The fixed compass of our weather vane is a cross of two bars, and this one carries N and S. Letters must be at least 75 mm tall to read from the ground.

Datum: the point on the mast's axis at the middle height of all four arms.
- The mast is 20 mm across. A groove 6 mm wide with a 16 mm floor runs round it, 16 mm above the datum.
- The east-west bar crosses at right angles at the same level. Its arms are 13 mm high and 8 mm thick, and its hub takes the room below the datum, with a notch about 9.5 mm wide and 7 mm deep across its top for your arms. Your bar is lowered onto it.
- A small globe begins 70 mm above the datum.

The installer turns the cross to north and locks each bar by itself. We want the bars square within 2 degrees. Wind pressure reaches 980 Pa. 400 a year, outdoors.

Both letters and their arms lie in one plane, so the bar is sand cast flat in A356 and enamelled. The edges have 8 degrees of draft both ways from the parting plane.

The letters are 84 to 88 mm tall and 8 mm thick, on a bar 410 mm long. Wind on the full outline of the N is about 7.4 N, which bends the 13 x 8 mm arm to less than 10 MPa.

The hub is 32 mm across and rises 24 mm above the datum, because the other bar has the room below. The arms sweep up into it on that side only. A notch across its lower end, about 9.5 mm wide and 7 mm deep, drops over the other bar's arms, so that all letters stand level. It has draft and as-cast play, so it holds the bars square only within about 3 degrees. The 2 degree aim is missed until the installer squares them.

The bore is 20.5 mm. An M5 thread in the back, 16 mm up, takes a set screw that reaches the groove.

The part in CadQuery (millimetres):

```python
"""North south bar, laid flat: the origin is the datum, +y points up the mast and -z to the back."""

import math

import cadquery as cq

DRAFT = 8  # on the edges of letters and arms
SLOPE = 0.05  # draft of the hub's ends, as rise over run
PLAY = 0.5  # of all that slides over the mast
MIDDLE_D = 20
BAR_L, ARM_W, LETTER_T = 410, 13, 8
LETTER_HUB_D, LETTER_HUB_H = 32, 24
SWEEP_R, SWEEP_X, SWEEP_H = 24, 32, 16  # the arms sweep into their own half of the hub only, so that the bars nest
NOTCH_PLAY, NOTCH_DRAFT = 0.5, 1.5  # play on each side of an arm
SET_D = 5
SET_Y = 16
LETTER_N = [(-45, 42), (-20, 42), (21, -16), (21, 30), (10, 30), (10, 42), (45, 42), (45, 30), (35, 30), (35, -42),
            (22, -42), (-20, 18), (-20, -30), (-10, -30), (-10, -42), (-45, -42), (-45, -30), (-34, -30), (-34, 30), (-45, 30)]
S_SPINE, S_SLANT, S_BOWL_R, S_TOP, S_TOP_R, S_STROKE, S_SERIF = 18, 15, 15.5, 14, 36, 14, (14, 30)
ARM_TO = {"N": 133, "S": 169}  # where each arm ends in its letter


def inset(outline, by, height):
    """A smooth outline, moved inward and up."""
    body = cq.Solid.extrudeLinear(outline, [], cq.Vector(0, 0, 1))
    edges = list(outline)
    steps = []
    for edge, after in zip(edges, edges[1:] + edges[:1]):
        joint = [after.positionAt(0), after.positionAt(1)]
        end = 1 if min((edge.positionAt(1) - p).Length for p in joint) < 0.001 else 0
        up = cq.Vector(0, 0, 1)
        probe = edge.positionAt(0.5) + edge.tangentAt(0.5).cross(up) * 0.5 + cq.Vector(0, 0, 0.5)
        if not body.isInside(probe):
            up = cq.Vector(0, 0, -1)
        points = [(edge.positionAt(t) + edge.tangentAt(t).cross(up) * by).toTuple()[:2] for t in (0.5, end)]
        steps.append((edge.geomType(), *points))

    path = cq.Workplane("XY", origin=(0, 0, height)).moveTo(*steps[-1][2])
    for kind, middle, end in steps:
        path = path.lineTo(*end) if kind == "LINE" else path.threePointArc(middle, end)
    return path.wire().val()


def plaque(outline, thick, edge):
    """A flat casting, drafted both ways from the parting plane, with round edges."""
    top = inset(outline, thick / 2 * math.tan(math.radians(DRAFT)), thick / 2)
    half = cq.Workplane(obj=cq.Solid.makeLoft([inset(outline, 0, 0), top], True))
    return half.faces(">Z").edges().fillet(edge).mirror("XY", union=True)


def letter_s():
    slant, hook = math.radians(S_SLANT), math.radians(46)
    path = (
        cq.Workplane("XY")
        .polarLine(S_SPINE, 180 - S_SLANT)
        .tangentArcPoint((S_BOWL_R * math.sin(slant), S_BOWL_R * (1 + math.cos(slant))))
        .hLine(S_TOP)
        .tangentArcPoint((S_TOP_R * math.sin(hook), S_TOP_R * (math.cos(hook) - 1)))
    )
    tip = path.val().endPoint()
    serif = cq.Workplane("XY").moveTo(tip.x + 1.5, tip.y + 5).rect(*S_SERIF).extrude(1)
    half = path.offset2D(S_STROKE / 2).extrude(1).union(serif)
    return half.union(half.rotate((0, 0, 0), (0, 0, 1), 180))


def corners(blank):
    """The upright edges at which the outline has a kink."""
    around = blank.faces("<Z").edges().vals()
    sharp = []
    for upright in blank.edges("|Z").vals():
        foot = min(upright.startPoint(), upright.endPoint(), key=lambda p: p.z)
        a, b = [e.tangentAt(t) for e in around for t in (0, 1) if (e.positionAt(t) - foot).Length < 0.01]
        if a.cross(b).Length > math.sin(math.radians(5)):
            sharp.append(upright)
    return sharp


def cast_bar():
    """Two letters on their arms, and the half of the hub above the arms' middle."""
    hub_r, bore_r = LETTER_HUB_D / 2, (MIDDLE_D + PLAY) / 2

    # arms, with the sweep into the hub
    sweep_y = ARM_W / 2 + SWEEP_R
    turn = math.acos((sweep_y - SWEEP_H) / SWEEP_R)
    mid_x, mid_y = SWEEP_X - SWEEP_R * math.sin(turn / 2), sweep_y - SWEEP_R * math.cos(turn / 2)
    end_x = SWEEP_X - SWEEP_R * math.sin(turn)
    blank = (
        cq.Workplane("XY")
        .moveTo(-ARM_TO["S"], -ARM_W / 2)
        .lineTo(ARM_TO["N"], -ARM_W / 2)
        .lineTo(ARM_TO["N"], ARM_W / 2)
        .lineTo(SWEEP_X, ARM_W / 2)
        .threePointArc((mid_x, mid_y), (end_x, SWEEP_H))
        .lineTo(-end_x, SWEEP_H)
        .threePointArc((-mid_x, mid_y), (-SWEEP_X, ARM_W / 2))
        .lineTo(-ARM_TO["S"], ARM_W / 2)
        .close()
        .extrude(1)
    )
    letter_n = cq.Workplane("XY").polyline(LETTER_N).close().extrude(1)
    for way, sign in ((-1, letter_s()), (1, letter_n)):
        width = sign.val().BoundingBox().xlen
        blank = blank.union(sign.translate((way * (BAR_L - width) / 2, 0, 0)))
    blank = blank.newObject(corners(blank)).fillet(2.5)
    outline = blank.faces("<Z").wires().val()

    hub = (
        cq.Workplane("ZY")
        .polyline([(0, -SLOPE * bore_r), (hub_r, SLOPE * (hub_r - bore_r)),
                   (hub_r, LETTER_HUB_H - SLOPE * hub_r), (0, LETTER_HUB_H)])
        .close()
        .revolve(360, (0, 0), (0, 1))
        .edges("%CIRCLE").edges(">Y").fillet(3)
    )
    bar = (
        plaque(outline, LETTER_T, 1.5)
        .union(hub)
        .edges().filter(lambda e: hub_r - 1 < abs(e.Center().x) < hub_r + 1)
        .fillet(2.5)
    )

    # notch for the other bar's arms
    notch = (
        cq.Workplane("XY")
        .placeSketch(cq.Sketch().rect(LETTER_T + 2 * NOTCH_PLAY, ARM_W + 2 * NOTCH_PLAY).vertices().fillet(1.5))
        .extrude(hub_r + 1, taper=-NOTCH_DRAFT)
    )
    return bar.cut(notch).cut(notch.mirror("XY"))


bore = cq.Workplane("XZ").circle((MIDDLE_D + PLAY) / 2).extrude(3 * LETTER_HUB_H / 2, both=True)
set_hole = cq.Workplane("XY").moveTo(0, SET_Y).circle(SET_D / 2).extrude(-LETTER_HUB_D)

result = cast_bar().cut(bore).cut(set_hole)
```
